A brushed motor in a toy drone's arm drives a bevel wheel through this pinion. Measure from the point where the two axes cross at 90 degrees, going toward the motor. The motor's 1 mm shaft ends at 9.6, and the boss on its front face begins at 14.1.

The wheel is acetal: 60 teeth, module 0.4, 20 degrees, profile shift -0.3, addendum 1.15 modules, tooth face from 9 to 12 mm. It is already thinned by 0.18 mm for backlash. The ratio is 5:1. The wheel's hub fills a 2.5 mm radius round the crossing point.

The motor gives at most 1.4 mN m and runs at 34,000 rpm at full throttle. Assemblers push the pinion on by hand press, without adhesive or a gauge, 160,000 times a year. The craft is flown over damp grass.

Twelve teeth at module 0.4 make a pitch diameter of 4.8 mm. A profile shift of +0.3 thickens the roots of so small a gear. The tooth force is 1.4 / 2.1 = 0.7 N, which PA6 carries, and nylon runs well dry against acetal.

With no gauge at the press, the bore has to set the position. It is blind and 4 mm deep, and its floor lands on the shaft's tip at 9.6. A short nose, 1.8 mm across, closes the front. A 3.2 mm hub carries the bore 1.6 mm past the teeth and ends 0.5 mm short of the motor's boss.

The bore is 0.95 mm on the 1 mm shaft. Nylon swells in damp and loses part of that grip, perhaps half, so slip after soaking has to be tested.

It is moulded with the parting at the heel of the teeth, so all of them lie in one half. The gate is at the centre of the nose, and fills the teeth evenly.

The model, in build123d:

```python
"""Pinion."""

import math
from functools import cache
from build123d import *

MOTOR_STUB = 5
MOTOR_AT = 14.6
MODULE, WHEEL_TEETH, PINION_TEETH, PRESSURE_ANGLE, SHIFT = 0.4, 60, 12, 20, 0.3
PINION_ADDENDUM = 1.05
DEDENDUM = 1.95
PINION_THINNED = 0.04
FACE_WIDTH = 3
PINION_HUB_D, PINION_HUB_L, PINION_BORE = 3.2, 1.6, 0.95
PINION_NOSE = (1.8, 0.3)  # it closes the bore, whose floor stops on the shaft's tip
WHEEL_R, PINION_R = MODULE * WHEEL_TEETH / 2, MODULE * PINION_TEETH / 2
LEAD_IN = 0.3
ON_BASE = (Align.CENTER, Align.CENTER, Align.MIN)


def bevel_tooth(teeth, mate, shift, addendum, thinned):
    """One tooth on +x, a little longer than its face; the apex of the pitch cone is the origin."""
    # Each flank is the arc through three points of the back cone's involute
    cone, reach, angle = math.atan2(teeth, mate), MODULE * math.hypot(teeth, mate) / 2, math.radians(PRESSURE_ANGLE)
    pitch = MODULE * teeth / 2 / math.cos(cone)  # of the spur gear that matches the back cone
    base, tip, root = pitch * math.cos(angle), pitch + MODULE * (addendum + shift), pitch - MODULE * (DEDENDUM - shift)
    involute = lambda a: math.tan(a) - a
    half = (MODULE * (math.pi / 2 + 2 * shift * math.tan(angle)) - thinned) / (2 * pitch) + involute(angle)
    low = max(base, root)
    flank = [(r * math.sin(a := half - involute(math.acos(min(base / r, 1)))), r * math.cos(a) - pitch) for r in (low + (tip - low) * k / 4 for k in range(5))]
    foot, way, ends = (flank[0][0] * (root - 0.25) / low, root - pitch - 0.25), Vector(math.sin(cone), 0, math.cos(cone)), []
    for size in (1.04, 0.96 - FACE_WIDTH / reach):
        plane = Plane(way * reach * size, (0, -1, 0), way)
        right, left = ([plane.from_local_coords((side * x * size, y * size)) for x, y in (foot, *flank)] for side in (1, -1))
        lines = [Edge.make_line(a, b) for a, b in ((right[-1], left[-1]), (left[1], left[0]), (left[0], right[0]), (right[0], right[1]))]
        ends.append(Wire([Edge.make_three_point_arc(*right[1::2]), lines[0], Edge.make_three_point_arc(*left[:0:-2]), *lines[1:]]))
    return Solid.make_loft(ends, ruled=True)


@cache
def make_pinion():
    """Its origin is the apex too; +z runs toward the motor."""
    toe, root, bore, back = WHEEL_R - FACE_WIDTH, PINION_R - MODULE * (DEDENDUM - SHIFT), PINION_BORE / 2, WHEEL_R + PINION_HUB_L
    with BuildPart() as pinion:
        with PolarLocations(0, PINION_TEETH):
            add(bevel_tooth(PINION_TEETH, WHEEL_TEETH, SHIFT, PINION_ADDENDUM, PINION_THINNED))
        with Locations((0, 0, toe)):
            Cylinder(2 * PINION_R, FACE_WIDTH, align=ON_BASE, mode=Mode.INTERSECT)
        with BuildSketch(Plane.XZ):
            nose, tip, floor = PINION_NOSE[0] / 2, toe - PINION_NOSE[1], MOTOR_AT - MOTOR_STUB
            Polygon((0, tip), (nose, tip), (nose, toe), (root * toe / WHEEL_R, toe), (root, WHEEL_R), (PINION_HUB_D / 2, WHEEL_R), (PINION_HUB_D / 2 - 0.05, back),
                    (bore + 0.15, back), (bore, back - LEAD_IN), (bore, floor), (0, floor), align=None)
        revolve(axis=Axis.Z)
    return pinion.part


result = make_pinion()
```
